This is the lowest segment of a puppet hand's index finger, 50 a year: it folds 0 to 45° forward on the hand's body and carries the next segment, which folds equally far, on a parallel pin 16.7 mm higher. Measured from the lower pin, the body offers a tongue 7.6 mm wide with a 3.3 mm bore, a head 4.4 mm high, a level shoulder behind, a front face sloping 22° back on its way down and 1 mm flank fillets, all in a spherical cup of 8.25 mm radius; the next segment brings a ball of 8.33 mm radius whose 8.1 mm slot clears 3.4 mm round its pin and 4.8 mm behind it, with a front sloping 23° forward on its way down. Both pins are 3 × 14 mm spring pins, a 0.6 mm pull cord at up to 41 N passes 6 mm in front of them and a 1.5 mm elastic 5.3 mm behind, and a 10 N knock can strike the fingertip 66 mm above the lower pin.

The knock puts 10 × 66 = 660 N·mm on the lower joint, and the cord presses the folded stop with 41 × 6 = 246 N·mm. Fifty pieces a year don't carry a mould, so the segment is printed in PA12 powder, on its side, with the upper tongue lying along the layers.

The foot is a ball of 7.75 mm radius, 0.5 mm clear of the cup. Its slot is 8.1 mm wide, and the slot's front slopes 23° forward on its way down, so it meets the tongue at 45°. That front takes the stop load, so the ball is solid from 1.5 mm ahead of the pin and up to 2 mm above it. The slot's mouth is rounded to pass the tongue's fillets.

Above, 1 mm walls enclose a 3.6 mm web that carries two drilled 2 mm ways. A 1 mm slit lets the ball fold over the cord. The top is a cup of 8.83 mm radius with its own 7.6 mm tongue. The lower pin's blind hole ends 6.6 mm past the middle, which keeps both pin ends under the skin.

The model, in build123d:

```python
"""Index root."""

import math
from collections import namedtuple
from build123d import *

CUFF_D = 90
TOP_D = 88
FLARE_H = 30
STEP_H = 91  # top of the tube, on each side of the front lip
FRONT_LIP_H = 103
Digit = namedtuple("Digit", "name root splay roll root_d tip_d lips tip bevel")
KNUCKLE_Y = 17  # the three upper fingers stand behind the rim
THUMB_Y, LITTLE_Y = -8, -7  # these two stand in front of the rim
THUMB = Digit("thumb", (-48, THUMB_Y, 88), -38, 75, 15.5, 20, (-5, 12.5, 27.5), 37.5, None)
INDEX = Digit("index", (-17, KNUCKLE_Y, 124.5), -12, 4, 15, 19.5, (-3.5, 13, 30, 51), 67.5, 35)
LITTLE = Digit("little", (44.5, LITTLE_Y, 81), 42, -14, 19.5, 24, (1, 18.5, 35.5, 52.5), 69, 39)
FOLD = 45  # range of every hinge
WALL = 1  # segments are hollow
BALL_RATIO = 1.05  # ball to digit, so that the seam stays narrow
GAP = 0.5  # ball to cup
LIP_T = 0.8
TONGUE_W = 7.6  # along the pin; it reaches back to the digit's skin
TONGUE_LEAN = 22  # of its front face, toward the back on its way down
EYE_R = 3  # the tongue round the pin
DRUM_R = 4.4  # behind the eye; the elastic bends over it
HEAD_PLAY = 0.4  # over eye and drum
SIDE_PLAY = 0.25  # tongue to each cheek
WEB_T = 3.6  # carries both ways
RIB_T = 1.6  # across the web, from the cheeks to the cup's floor
HOLLOW_END = 3.5  # walls below the lip; the hollow ends blunt, so that its powder comes out
BOSS_D = 5.6  # cheeks round the pin
PIN_D = 3
PIN_STOP = 6.6  # from the digit's middle to the flat floor of the pin's blind hole, on which the pin is pressed home
PIN_BORE_D = 3.3  # drilled through the tongue, in which the pin runs
LEAD_IN = 0.3
CROWN = DRUM_R - EYE_R  # the cuff's tongues take a whole digit's leverage across the layers, so their eyes rise this much higher, to the drum's top
STOP_BLOCK_Y, STOP_BLOCK_H = 1.5, 2  # a root's ball is solid from this far in front of its pin and up to this height: folded, it lands there on the tongue
ROOT_FILLET = 1  # on each flank of the cuff's tongues
RUN_OUT = 0.15  # a radius ends this far past the face that it blends into
SKIRT_L = 17  # below the little finger's root pin, where its skirt is cut off blunt
SKIRT_GAP = 0.7  # to the cuff
CAP_T = 1
SPIGOT_T = 0.8
LEG_W, LEG_L, LEG_GAP = 3.5, 7, 0.6  # snap leg at the back of a finger's cap; a pin through the tip's window frees it
BARB_L = 1.3
NAIL_TILT, NAIL_OFFSET, NAIL_SEAT_D = 45, 7.5, 10.5  # the thumb's cap is on its back
NAIL_COLLAR = 2
CORD_D = 0.6  # braided polyethylene
CORD_ARM = 6  # from each hinge line
WAY_D = 2  # two straight, drilled ways run up each digit: the cord's in front of the pins, the elastic's behind
SLIT_W = 1  # in the front of each ball: it passes over the cord as the joint folds, so that the way can be straight and drilled
SLIT_R = 4  # the cord bends over this at the slit's top
KNOT_Z = 2  # in a tip, the seat of the elastic's upper knot above the pin
KNOT_BORE = 0.9
KNOT_SEAT_T = 2
BRIDGE_R = 7  # in a fingertip, an arch from cheek to cheek over the tongue; the knot lies against its back
SADDLE_H, SADDLE_R = 4.9, 4.3  # leads a finger's cord from the slit up to the bridge, and keeps its arm as the tip folds
KNOT_TILT = 6  # the bridge's hole rises toward the front, so that its drill passes over the tip's rim
THUMB_KNOT_Z = 6.5  # the thumb's dome has room for the knot's seat straight above the slit
FAR = 60  # length of cutters that run out into the air
WAY_Y = CORD_ARM + CORD_D / 2 - WAY_D / 2  # the cord lies on the front of its way
KNOT_Y = CORD_ARM + CORD_D / 2 - KNOT_BORE / 2
SADDLE_Y = CORD_ARM - CORD_D / 2
BRIDGE_HOLE_Z = SADDLE_H + CORD_D / 2
CORNER_Z = CORD_ARM * math.tan(math.radians(FOLD / 2))  # where the cord bends in a folded joint, above the pin
FOOT = (Align.CENTER, Align.CENTER, Align.MIN)
HEAD = (Align.CENTER, Align.CENTER, Align.MAX)
Joint = namedtuple("Joint", "pivot rise ball cup cheek")


def toward(angle, length=1):
    """A step in a side profile: 0 is down the digit, 90 toward its back."""
    return Vector(math.sin(math.radians(angle)), -math.cos(math.radians(angle))) * length


def radius(digit, station):
    return (digit.root_d + (digit.tip_d - digit.root_d) * station / digit.tip) / 2


def is_tip(digit, k):
    return k == len(digit.lips) - 1


def joint(digit, k):
    """Pin's place along the digit and above the lip, radii of ball and cup, and half the width over the cheeks."""
    lip = digit.lips[k]
    ball = BALL_RATIO * radius(digit, lip)
    rise = math.sqrt((ball + GAP) ** 2 - (radius(digit, lip) - LIP_T) ** 2)
    return Joint(lip + rise, rise, ball, ball + GAP, radius(digit, lip + rise))


def span(digit, k):
    """Pin to pin, or pin to tip."""
    return (digit.tip if is_tip(digit, k) else joint(digit, k + 1).pivot) - joint(digit, k).pivot


def place(digit, k):
    return Pos(digit.root) * Rot(0, digit.splay, 0) * Pos(0, 0, joint(digit, k).pivot) * Rot(0, 0, digit.roll)


def upright(digit):
    """Undoes the roll: bevels, caps and the thumb's patch face the way that the palm does."""
    return Rot(0, 0, -digit.roll)


def pin_line(digit, k):
    """Z along a pin, toward the side from which it is pressed in: the flank that is turned to the back of the hand."""
    blocked = k == 0 and digit != THUMB  # a neighbour or the arch bars that side of a finger's root, so its hole opens on the outer flank
    return Rot(0, math.copysign(90, -digit.roll if blocked else digit.roll), 0)


def shank(digit, k, low, high, extra=0):
    """The digit's cone, between two heights above a pin."""
    pivot = joint(digit, k).pivot
    with BuildPart() as cone:
        with Locations((0, 0, low)):
            Cone(radius(digit, pivot + low) + extra, radius(digit, pivot + high) + extra, high - low, align=FOOT)
    return cone.part


def ball_end(hinge, inset):
    """Trims a segment's foot to its ball."""
    with BuildPart() as keep:
        Sphere(hinge.ball - inset)
        Box(FAR, FAR, FAR, align=FOOT)
    return keep.part


def blank(digit, k, inset=0):
    """A segment's outer form, or with an inset its hollow: ball, cone, and cup or tip."""
    lower, length = joint(digit, k), span(digit, k)
    if not is_tip(digit, k):
        top = length - joint(digit, k + 1).rise - HOLLOW_END * inset
    else:
        top = length if digit == THUMB else length + digit.tip_d
    with BuildPart() as body:
        with BuildSketch(Plane.XZ):
            Polygon((0, -lower.cup), (radius(digit, lower.pivot - lower.cup) - inset, -lower.cup),
                    (radius(digit, lower.pivot + top) - inset, top), (0, top), align=None)
            if not is_tip(digit, k):
                with Locations((0, length)):
                    Circle(joint(digit, k + 1).cup + inset, mode=Mode.SUBTRACT)
            elif digit == THUMB:
                with BuildLine():
                    dome = CenterArc((0, length), digit.tip_d / 2 - inset, 0, 90)
                    Polyline(dome @ 1, (0, length), dome @ 0)
                make_face()
        revolve(axis=Axis.Z)
        add(ball_end(lower, inset), mode=Mode.INTERSECT)
    return body.part


def oblique_blank():
    """The little finger's root: its cone runs on past the ball as a skirt, coped to the cuff all through its fold."""
    lower, upper, length = joint(LITTLE, 0), joint(LITTLE, 1), span(LITTLE, 0)
    with BuildPart() as cope:
        for angle in (0, FOLD / 2, FOLD):
            add((place(LITTLE, 0) * Rot(angle, 0, 0)).inverse() * cuff_cone(FLARE_H, FRONT_LIP_H, SKIRT_GAP))
        Sphere(lower.ball, mode=Mode.SUBTRACT)
        split(bisect_by=Plane.XY, keep=Keep.BOTTOM)
    with BuildPart() as body:
        add(shank(LITTLE, 0, -SKIRT_L, length - upper.rise))
        add(cope.part, mode=Mode.SUBTRACT)
        with Locations((0, 0, length)):
            Sphere(upper.cup, mode=Mode.SUBTRACT)
    return body.part


def blade(lean, width, play=0, crown=0):
    """The tongue's side outline, or the slot in which it swings: a leaning front face, the eye, the drum, and behind them a level shoulder."""
    front = toward(lean - 90, EYE_R)
    toe = front + toward(lean, FAR / 2)
    with BuildPart() as prism:
        with BuildSketch(Plane.YZ):
            Circle(DRUM_R + play)
            Rectangle(FAR, EYE_R + crown + play, align=(Align.MIN, Align.MIN), mode=Mode.INTERSECT)
            Circle(EYE_R + play)
            if crown:
                with Locations((0, crown / 2)):
                    SlotCenterToCenter(crown, 2 * (EYE_R + play), rotation=90)
            Polygon((0, 0), front, toe, (FAR / 2, toe.Y), (FAR / 2, 0), align=None)
        extrude(amount=width / 2, both=True)
    return prism.part


def root_fillets(hinge, lean, play=0):
    """Between the flanks of a root's tongue and its cup; with play, the rounding of the cheeks that clears them."""
    aside = TONGUE_W / 2 + ROOT_FILLET
    centre = Vector(aside, math.sqrt((hinge.cup + RUN_OUT - ROOT_FILLET) ** 2 - aside**2))
    rim = centre.normalized() * (hinge.cup + GAP)
    with BuildPart() as fillets:
        with BuildSketch(Plane.XZ):
            Polygon((0, centre.Y), centre, (rim.X + play, rim.Y), (rim.X + play, FAR), (0, FAR), align=None)
            with Locations(centre):
                Circle(ROOT_FILLET - play, mode=Mode.SUBTRACT)
            mirror(about=Plane.YZ)
        revolve(axis=Axis.X)
        add(blade(lean, FAR), mode=Mode.INTERSECT)
        if not play:
            split(bisect_by=Plane.XY.offset(-hinge.rise), keep=Keep.BOTTOM)
    return fillets.part


def tongue(digit, k, depth):
    """Fills the back of a cup and runs on the pin. Its shoulder is the open joint's stop, and its front face the folded joint's."""
    with BuildPart() as body:
        add(blade(TONGUE_LEAN, TONGUE_W, crown=CROWN if k == 0 else 0))
        Cylinder(PIN_BORE_D / 2, FAR, rotation=(0, 90, 0), mode=Mode.SUBTRACT)
        chamfer(body.edges().filter_by(GeomType.CIRCLE).filter_by(lambda edge: edge.radius < EYE_R - LEAD_IN), LEAD_IN)
        if k == 0:
            add(root_fillets(joint(digit, k), TONGUE_LEAN))
        add(shank(digit, k, -depth, DRUM_R + GAP), mode=Mode.INTERSECT)
    return body.part


def saddle():
    """Side outline of what a finger's cord runs over in its tip."""
    with BuildSketch() as outline:
        with Locations((0, SADDLE_H)):
            Rectangle(SADDLE_Y, SADDLE_H + CORD_ARM, align=(Align.MAX, Align.MAX))
        fillet(outline.vertices().sort_by_distance((-SADDLE_Y, SADDLE_H))[0], SADDLE_R)
    return outline.sketch


def knot_seat(digit):
    """In a tip, what takes the cord's pull, clear of the slit: the thumb's raised web, or a finger's bridge with the saddle in front of it."""
    with BuildPart() as seat:
        if digit == THUMB:
            with Locations((0, -EYE_R, 0)):
                Box(WEB_T, FAR, THUMB_KNOT_Z, align=(Align.CENTER, Align.MAX, Align.MIN))
        else:
            Cylinder(BRIDGE_R, KNOT_SEAT_T, rotation=(90, 0, 0))
            split(bisect_by=Plane.XY, keep=Keep.TOP)
            extrude(Plane.YZ * saddle(), amount=WEB_T / 2, both=True)
    return seat.part


def knot_place(digit):
    """Where a cord enters the hole of its knot's seat, with Z along the hole."""
    if digit == THUMB:
        return Pos(0, -KNOT_Y, THUMB_KNOT_Z - KNOT_SEAT_T)
    return Pos(0, -KNOT_SEAT_T / 2, BRIDGE_HOLE_Z) * Rot(-90 - KNOT_TILT, 0, 0)


def fork(digit, k):
    """What is cut from a ball: the slot in which the tongue swings, the cord's slit, and the pin's blind hole with its lead-in."""
    hinge, seat = joint(digit, k), PIN_D / 2
    corner, top = Vector(-CORD_ARM - CORD_D / 6, CORNER_Z + CORD_D / 2), CORNER_Z + SLIT_R / 2
    with BuildPart() as hole:
        with BuildSketch(Plane.XZ):
            Polygon((0, -PIN_STOP), (seat, -PIN_STOP), (seat, hinge.cheek - LEAD_IN), (seat + 2 * LEAD_IN, hinge.cheek + LEAD_IN), (0, hinge.cheek + LEAD_IN), align=None)
        revolve(axis=Axis.Z)
    with BuildPart() as cutter:
        add(blade(TONGUE_LEAN - FOLD, TONGUE_W + 2 * SIDE_PLAY, HEAD_PLAY, crown=CROWN if k == 0 else 0))
        if k == 0:
            add(root_fillets(hinge, TONGUE_LEAN - FOLD, SIDE_PLAY))
        with BuildSketch(Plane.YZ) as slit:
            Polygon((-WAY_Y, top), (corner.X, top), corner, corner + toward(-FOLD, FAR / 2), (-WAY_Y, -FAR / 2), align=None)
            fillet(slit.vertices().sort_by_distance(corner)[0], SLIT_R)
            if is_tip(digit, k) and digit != THUMB:  # opens wide in front of the saddle, so that the cord passes free
                with Locations((-SADDLE_Y, 0)):
                    Rectangle(WAY_D, top, align=(Align.MAX, Align.MIN))
                add(saddle(), mode=Mode.SUBTRACT)
        extrude(amount=SLIT_W / 2, both=True)
        add(pin_line(digit, k) * hole.part)
    return cutter.part


def straight_way(y, low, high, diameter=WAY_D):
    with BuildPart() as passage:
        with Locations((0, y, low)):
            Cylinder(diameter / 2, high - low, align=FOOT)
    return passage.part


def cuff_radius(z):
    """Outside of the tube, above its flare."""
    return (CUFF_D + (TOP_D - CUFF_D) * (z - FLARE_H) / (STEP_H - FLARE_H)) / 2


def cuff_cone(low, high, extra=0):
    with BuildPart() as cone:
        with Locations((0, 0, low)):
            Cone(cuff_radius(low) + extra, cuff_radius(high) + extra, high - low, align=FOOT, rotation=(0, 0, 90))
    return cone.part


def tip_plane(digit):
    """The face on which a cap lies, in the tip segment."""
    end = Pos(0, 0, span(digit, len(digit.lips) - 1)) * upright(digit)
    if digit == THUMB:
        return Plane(end * Rot(-NAIL_TILT, 0, 0)).offset(NAIL_OFFSET)
    return Plane(end * Rot(digit.bevel, 0, 0)).offset(-CAP_T)


def catch_height(digit):
    """Above a finger's last pin: the edge of the window under which its cap's barb catches."""
    bevel = math.radians(digit.bevel)
    return span(digit, len(digit.lips) - 1) - CAP_T / math.cos(bevel) + (digit.tip_d / 2 - WALL - SPIGOT_T) * math.tan(bevel) - LEG_L


digit = INDEX
k = 0

lower, length, tip = joint(digit, k), span(digit, k), is_tip(digit, k)
with BuildPart() as hollow:
    add(blank(digit, k, WALL))
    Cylinder(BOSS_D / 2, FAR, rotation=(0, 90, 0), mode=Mode.SUBTRACT)
    with Locations((0, 0, KNOT_Z if tip else length)):
        Box(WEB_T, FAR, FAR, align=HEAD, mode=Mode.SUBTRACT)
    if not tip:
        Box(FAR, RIB_T, FAR, align=FOOT, mode=Mode.SUBTRACT)
    else:
        add(knot_seat(digit), mode=Mode.SUBTRACT)
    if k == 0:
        with Locations((0, -STOP_BLOCK_Y, STOP_BLOCK_H)):
            Box(FAR, FAR, FAR, align=(Align.CENTER, Align.MAX, Align.MAX), mode=Mode.SUBTRACT)
    if tip and digit == THUMB:  # leaves a collar for the cap's barbs
        split(bisect_by=tip_plane(digit).offset(-NAIL_COLLAR), keep=Keep.BOTTOM)
with BuildPart() as link:
    add(oblique_blank() if (digit, k) == (LITTLE, 0) else blank(digit, k))
    add(hollow.part, mode=Mode.SUBTRACT)
    add(fork(digit, k), mode=Mode.SUBTRACT)
    if not tip:
        with Locations((0, 0, length)):
            add(tongue(digit, k + 1, joint(digit, k + 1).cup + GAP))
        for y in (-WAY_Y, WAY_Y):
            add(straight_way(y, -lower.cup, length + EYE_R), mode=Mode.SUBTRACT)
    else:
        split(bisect_by=tip_plane(digit), keep=Keep.BOTTOM)
        add(knot_place(digit) * straight_way(0, -KNOT_SEAT_T, KNOT_SEAT_T + GAP, KNOT_BORE), mode=Mode.SUBTRACT)
        add(straight_way(WAY_Y, -lower.cup, KNOT_Z), mode=Mode.SUBTRACT)
        if digit == THUMB:
            with Locations(tip_plane(digit)):
                Cylinder(NAIL_SEAT_D / 2, NAIL_COLLAR + GAP, align=HEAD, mode=Mode.SUBTRACT)
        else:
            with Locations(upright(digit) * Pos(0, WAY_Y + WAY_D / 2, catch_height(digit))):  # the barb's window
                Box(LEG_W + LEG_GAP, FAR, BARB_L + GAP, align=(Align.CENTER, Align.MIN, Align.MAX), mode=Mode.SUBTRACT)

result = link.part
```
